This floor of a racing quadcopter, 1,500 a year, ties together four 9 mm wide arms swept 35°, each lifting 12 N at 88.5 mm from its inner screw, and carries bare electronics outdoors. In millimetres from its centre, nose toward −y, it passes M3 screws at (±12.05, −29.5), (±14, 30), (±12.05, −45.6) and (±14, 50.4), and ties through 2 mm holes at (±16.5, ±20); it locates 4.45 nut tips rising 0.8 from below at (±26.8, −39.8) and (±28.7, 40.3), and holds dampers with 4.5 necks at (±15.25, ±15.25) and press nuts, 4.45 knurl and 2.8 shank, at (±8.5, 42.4) under a flat circuit board. Upright toes hang at y = −49 and 53.8, and a camera case 19 square, reaching 10 behind a pivot 12.5 above the floor at y = −51.5, swings from 15 to 50° up.

This plate must be thin and stiff, so I choose carbon and epoxy laminate, 55 GPa and 600 MPa in bending, and rout it from sheet with its main fibres running nose to tail. Phenolic laminate would insulate, but at about 7 GPa it bends some eight times as far. Carbon conducts, so a 0.1 mm polyimide film, cut to the circuit board's outline, must lie under that bare board. At 3 mm thick it swallows the 2.8 mm nut shanks, and the circuit board lies flat.

A lobe runs out under each arm past its outer screw. Between the lobes the sides draw in to 37 mm, and four windows take out weight. Between windows and waist, 17 mm of width is left across the damper seats, where 24 N × 65 mm gives 61 MPa at most, a tenth of what the laminate bears.

The nut tips get 4.7 mm holes, an eighth of a millimetre clear all round, so they guide the plate on. The press nuts get 4.2 mm seats for their knurls to cut into, with lead-ins underneath; for these the plate is turned over.

Nose and tail stop 0.3 mm short of the toes. Over the plate, the swinging camera case dips about 1.0 mm below the top face, so a rebate 1.2 mm deep clears it.

The part in CadQuery (millimetres):

```python
"""Bottom plate."""

import math
import cadquery as cq

STACK = 30.5  # flight controller pattern, 30.5 x 30.5 for M3
CAMERA_W = 19  # micro FPV camera, M2 side threads
M3_CLEAR = 3.2
BOTTOM_T = 3
UPRIGHT_T = 5
LEAD_IN = 0.3
TOE_PLAY = 0.3
CAGE_GAP = CAMERA_W + 0.1  # the camera slides in, and its screws draw the cheeks, the uprights beside it, onto its lugs
FRONT_ROOT = ((CAGE_GAP + UPRIGHT_T) / 2, -29.5)
REAR_ROOT = (14, 30)
SWEEP = 35
ARM_SCREW_AT = 18  # root screw to outer screw
TIE_HOLES, TIE_HOLE_D = (33, 40), 2
CHEEK_TOE = -19.5
CHEEK_FOOT = -16.1
BRACKET_TOE = 23.8
BRACKET_FOOT = 20.4
NOSE_Y, TAIL_Y = FRONT_ROOT[1] + CHEEK_TOE + TOE_PLAY, REAR_ROOT[1] + BRACKET_TOE - TOE_PLAY
WAIST = 18.5
BOTTOM = [(6, -44, 3), (9, NOSE_Y, 1.2), (15.4, NOSE_Y, 1.5), (15.4, -42.3, 2.5), (30.3, -46.3, 3), (33, -37, 3), (WAIST, -21, 30),
          (WAIST, 21, 30), (34.2, 38.5, 3), (31, 46.8, 3), (17, 44, 2.5), (17, TAIL_Y, 1.5), (10.5, TAIL_Y, 1.5), (7, 51.5, 3)]
SIDE_WINDOW = [(2.4, 0, 2), (10, -7.2, 1.8), (10, 7.2, 1.8)]
END_WINDOW = [(0, 3.6, 1.5), (7, 17, 1.5), (-7, 17, 1.5)]
DAMPER_SEAT_D = 4.5
NOSE_REBATE, NOSE_REBATE_T = [(CAGE_GAP / 2, NOSE_Y - 2, 1.5), (CAGE_GAP / 2, -43, 1.5)], 1.2  # a cased camera, 10 deep behind its screws, swings through it
NUT_SEAT_D = 4.2  # the knurl cuts its own splines through the whole sheet
NUT_PILOT_D = 4.7  # the arm nuts' tips stand up into the bottom plate and guide it on
BOARD_SCREW = (8.5, 42.4)  # one on each side


def rounded(workplane, corners):
    """A closed outline from corners (x, y, radius)."""
    points = [cq.Vector(x, y) for x, y, _ in corners]
    outline = workplane
    for k, (_, _, r) in enumerate(corners):
        here = points[k]
        back, on = (points[k - 1] - here).normalized(), (points[(k + 1) % len(points)] - here).normalized()
        half = back.getAngle(on) / 2
        start, end = here + back * (r / math.tan(half)), here + on * (r / math.tan(half))
        middle = here + (back + on).normalized() * (r * (1 / math.sin(half) - 1))
        outline = outline.lineTo(start.x, start.y) if k else outline.moveTo(start.x, start.y)
        outline = outline.threePointArc((middle.x, middle.y), (end.x, end.y))
    return outline.close()


def both_sides(half):
    """The corners of a left half, and those of the right."""
    return half + [(-x, y, r) for x, y, r in reversed(half)]


def pairs(*places):
    """Each place on the left, and on the right."""
    return [(side * x, y) for x, y in places for side in (1, -1)]


def on_arm(root, along, across=0):
    """A place on a left arm; across counts toward the waist."""
    end, c, s = math.copysign(1, root[1]), math.cos(math.radians(SWEEP)), math.sin(math.radians(SWEEP))
    return (root[0] + along * c + across * s, root[1] + end * (along * s - across * c))


def from_below(places):
    """The places as they lie on a plate's underside, where y is reversed."""
    return [(x, -y) for x, y in places]


ROOTS = pairs(FRONT_ROOT, REAR_ROOT)
NUTS = pairs(on_arm(FRONT_ROOT, ARM_SCREW_AT), on_arm(REAR_ROOT, ARM_SCREW_AT))
FEET = pairs((FRONT_ROOT[0], FRONT_ROOT[1] + CHEEK_FOOT), (REAR_ROOT[0], REAR_ROOT[1] + BRACKET_FOOT))
BOARD_SCREWS = pairs(BOARD_SCREW)
DAMPERS = pairs((STACK / 2, -STACK / 2), (STACK / 2, STACK / 2))
TIES = pairs((TIE_HOLES[0] / 2, -TIE_HOLES[1] / 2), (TIE_HOLES[0] / 2, TIE_HOLES[1] / 2))

top = cq.Workplane("XY", origin=(0, 0, BOTTOM_T))
underside = cq.Workplane(cq.Plane(origin=(0, 0, 0), xDir=(1, 0, 0), normal=(0, 0, -1)))

plate = rounded(cq.Workplane("XY"), both_sides(BOTTOM)).extrude(BOTTOM_T)
for corners in (SIDE_WINDOW, END_WINDOW):
    window = rounded(cq.Workplane("XY"), corners).extrude(BOTTOM_T)
    plate = plate.cut(window).cut(window.rotate((0, 0, 0), (0, 0, 1), 180))
plate = plate.cut(rounded(top, both_sides(NOSE_REBATE)).extrude(-NOSE_REBATE_T))
for places, d in ((ROOTS + FEET, M3_CLEAR), (NUTS, NUT_PILOT_D), (TIES, TIE_HOLE_D)):
    plate = plate.copyWorkplane(top).pushPoints(places).hole(d)
plate = plate.copyWorkplane(top).pushPoints(DAMPERS).cskHole(DAMPER_SEAT_D, DAMPER_SEAT_D + 2 * LEAD_IN, 90)
plate = plate.copyWorkplane(underside).pushPoints(from_below(BOARD_SCREWS)).cskHole(NUT_SEAT_D, NUT_SEAT_D + 2 * LEAD_IN, 90)

result = plate
```
